- Joins an air cylinder's rod to the cross shaft of a swinging arm.
- The shaft is 30 mm in diameter and runs between two links 286 mm apart. Loose sleeves on the shaft fill the space on both sides of this part and keep it central.
- Two bought bushes run on the shaft, each 30 mm bore, 38 mm outside and 30 mm long.
- The rod's shank is 40 mm in diameter. Its axis crosses the shaft's at a right angle, at mid-width, and its flat end lies 34 mm from the shaft's centre.
- Load along the shank: up to 2.94 kN pull and 1.5 kN push, reversing every cycle, with about 71° of rocking.
- Wet mist, one cycle every 40 s. Yearly need: 200.

Two bushes end to end need 60 mm, so the eye is 64 mm wide, which leaves a 4 mm gap between them. The pressure on them is 2,940 / (30 × 60) = 1.6 MPa, gentle for slow rocking.

The body is a plain ring turned from S235, 84 mm outside and 38 mm inside. Its 23 mm wall leaves room for a flat-bottomed socket, 40 mm across, milled into the rim to 34 mm from the centre. The shank's end sits square in it and is located before it is welded. Between socket and bushes 15 mm of steel remains, which lessens the weld's heat and pull at the bore but doesn't keep them out. So the bore is turned undersize, finished to 38 H7 after welding, and only then takes its bushes.

Chamfers at both mouths of the bore lead the bushes in. A forged rod eye would need a die, and at 200 a year turning and one milled pocket are enough.

The model, in build123d:

```python
"""Knuckle eye. Z is the shaft's axis, z = 0 one end face, so mid-width is at z = 32; the shank lies toward +x."""

from build123d import *

LEAD_IN = 0.5
CROSS_D = 30
EYE_D, EYE_W, EYE_BUSH = 84, 64, (CROSS_D, 38, 30)
SHANK_D = 40
SHANK_FROM = 34


def ring_outline(outer, inner, length):
    return ([(outer - 1, 0), (outer, LEAD_IN), (outer, length - LEAD_IN), (outer - 1, length)],
            [(inner + 1, 0), (inner, LEAD_IN), (inner, length - LEAD_IN), (inner + 1, length)])


EYE = ring_outline(EYE_D, EYE_BUSH[1], EYE_W)
MAX_Z = (Align.CENTER, Align.CENTER, Align.MAX)
PX = (1, 0, 0)


def frame(origin, z, x=None):
    return Location(Plane(origin=origin, z_dir=z, x_dir=x))


def bore(*steps):
    """Flat-bottomed steps (diameter, depth), down from each current location."""
    for d, depth in steps:
        Cylinder(d / 2, depth, align=MAX_Z, mode=Mode.SUBTRACT)


def spin(outside, inside=None):
    """Revolves an outline of (diameter, z) about Z."""
    inside = inside or [(0, outside[0][1]), (0, outside[-1][1])]
    with BuildSketch(Plane.XZ) as half:
        Polygon(*[(d / 2, z) for d, z in outside + inside[::-1]], align=None)
    revolve(half.sketch, Axis.Z)


with BuildPart() as eye:
    spin(*EYE)
    with Locations(frame((EYE_D / 2, 0, EYE_W / 2), PX)):
        bore((SHANK_D, EYE_D / 2 - SHANK_FROM))

result = eye.part
```
